A load-break blade on an outdoor 27 kV fuse holder needs a mount that holds its pivot, houses its return spring and stops its swing; 20,000 a year. From the pivot axis, it sits on two bosses with 3.1 mm holes, one 10.5 mm behind and 13.5 mm up, the other 22 mm in front and 6 mm up, beside a vertical 28 mm barrel centred 11 mm in front; the 2 mm blade's inner face runs 17 mm off the bosses, over a 14 mm wave washer squeezed to 0.6 mm, on the 7 mm journal of a rivet whose 5 mm stem passes through the mount. The spring is 24 mm outside, 20 mm inside and 12.8 mm long, with up to 0.8 Nm and a fixed leg pushing up 11 mm above the axis, and the blade's lower edge, 10.5 mm from it, rising 18 degrees forward, must snap back onto a stop from at most 55 degrees.

A drum, an arbor, a stop and a seat in one small part would be slow to machine, so I investment cast it in stainless steel. The three holes are drilled afterwards in a jig: they leave the rivets only 0.1 mm of play, and a casting strays by about that much on a small hole and by more over the 33 mm between the two outer ones. 

The arbor is 16.4 mm high, which with the 0.6 mm washer puts the blade at 17 mm. The drum has a 25 mm bore and a 1.5 mm wall, so the spring has 0.5 mm round it.

A window in the front lets both spring legs out. The fixed leg pushes up under a ledge, just above the 2 mm floor, which stiffens it there. The ledge ends 6.5 mm in front of the axis, because the moving leg swings back to about 11 mm.

Below the window a wedge, sloped 18 degrees, catches the blade along its edge. A step in the rim ends the travel at 55 degrees. On the back, a shallow cradle fits the barrel and keys the part against turning on its rivets.

CAD program (build123d, mm):

```python
"""Blade carrier, lying on its back: from the pivot axis at the bosses' faces, X runs forward, Y up and Z out to the blade.

TUBE_X, FERRULE_Z, CHUTE and BLADE are places on the whole fuse, where Z is up.
"""

from build123d import *

TUBE_X = 160
CHUTE = Vector(106, -32, 455)
TUBE_D = 22
FERRULE_D = 28
FERRULE_Z = 310
UPPER_PINS = 21
CROSS_PIN_D = 3
BLADE = Vector(149, CHUTE.Y, 325)
BLADE_T, HUB_R, BLADE_TOP, BLADE_BOTTOM, SNAP = 2, 10.5, 15, 18, 55  # slopes of its edges, and its travel
WAVE_H = 0.6
JOURNAL_L = BLADE_T + WAVE_H
STEM_D = 5
DRUM_R, DRUM_BORE, ARBOR_D, FLOOR_T = 14, 25, 15, 2  # the drum houses the spring
ARBOR_L = -BLADE.Y - BLADE_T / 2 - WAVE_H - FERRULE_D / 2
CARRIER_RIVETS = [(-10.5, 13.5), (TUBE_X + TUBE_D / 2 - BLADE.X, FERRULE_Z + UPPER_PINS - BLADE.Z)]
CARRIER_HOLE, STEM_HOLE = CROSS_PIN_D + 0.1, STEM_D + 0.1
CRADLE, CRADLE_AT = (17, 7, 2), -10.5
SNAP_WIRE = 2
SNAP_R = 11
UP, DOWN = (Align.CENTER, Align.CENTER, Align.MIN), (Align.CENTER, Align.CENTER, Align.MAX)
CUT = Mode.SUBTRACT


def polar(r, angle):
    return Vector(r, 0).rotate(Axis.Z, angle)


def rounded_line(corners, close=False):
    radii = [c[2] if len(c) > 2 else 0 for c in map(tuple, corners)]
    with BuildLine(mode=Mode.PRIVATE) as line:
        FilletPolyline([tuple(c)[:2] for c in corners], radius=radii if close else radii[1:-1], close=close)
    return line.wire()


def outline(corners):
    face = Face(rounded_line(corners, close=True))
    return face if face.normal_at().Z > 0 else -face


def cross_bar(at, d, length):
    """A cylinder along Y through (x, z)."""
    x, z = tuple(at)[:2]
    return Solid.make_cylinder(d / 2, length, Plane((x, -length / 2, z), z_dir=(0, 1, 0)))


ledge = SNAP_R + SNAP_WIRE / 2
rest = [Vector(x, -HUB_R).rotate(Axis.Z, BLADE_BOTTOM) for x in (0, 17)]
with BuildSketch(mode=Mode.PRIVATE) as wall:  # the drum, and the wedge that the blade rests on
    Circle(DRUM_R)
    add(outline([rest[0], polar(DRUM_R, -98), (9, -16, 20), (18, -16, 3), (21.5, -13.5, 2), (rest[1].X, rest[1].Y, 1)]))
    add(outline([(0, ledge), (6.5, ledge), (6.5, ledge + 1.4, 0.6), (0, DRUM_R)]))  # ledge for the spring's fixed leg
    Circle(DRUM_BORE / 2, mode=CUT)
    add(outline([*rest, (30, 0), (30, DRUM_R), (6.5, DRUM_R), (6.5, ledge), (0, ledge)]), mode=CUT)  # window for the spring's legs
with BuildPart() as carrier:
    with BuildSketch():
        add(outline([(-15, 18, 4.5), (-15, 6, 10), (-18.5, -2, 9), (-11, -13, 9), (17, -13), (17, -6), (26.5, 1.5, 4), (26.5, 10.5, 4), (7, 14, 10), (-2, 14.5, 4), (-6, 18, 4)]))
    extrude(amount=FLOOR_T)
    extrude(wall.sketch, amount=ARBOR_L + JOURNAL_L)
    with BuildSketch(Plane.XY.offset(ARBOR_L)):  # the step in the rim ends the blade's travel
        Rectangle(2 * DRUM_R, 2 * HUB_R, rotation=BLADE_TOP + SNAP, align=(Align.MIN, Align.CENTER))
    extrude(amount=JOURNAL_L, mode=CUT)
    with Locations((TUBE_X - BLADE.X, CRADLE_AT)):  # a cradle keys the carrier on the ferrule's barrel
        Box(*CRADLE, align=DOWN)
        add(cross_bar((0, -FERRULE_D / 2), FERRULE_D + 0.1, CRADLE[1]), mode=CUT)
    Cylinder(ARBOR_D / 2, ARBOR_L, align=UP)
    Hole(STEM_HOLE / 2)
    with Locations(CARRIER_RIVETS):
        Hole(CARRIER_HOLE / 2)

result = carrier.part
```
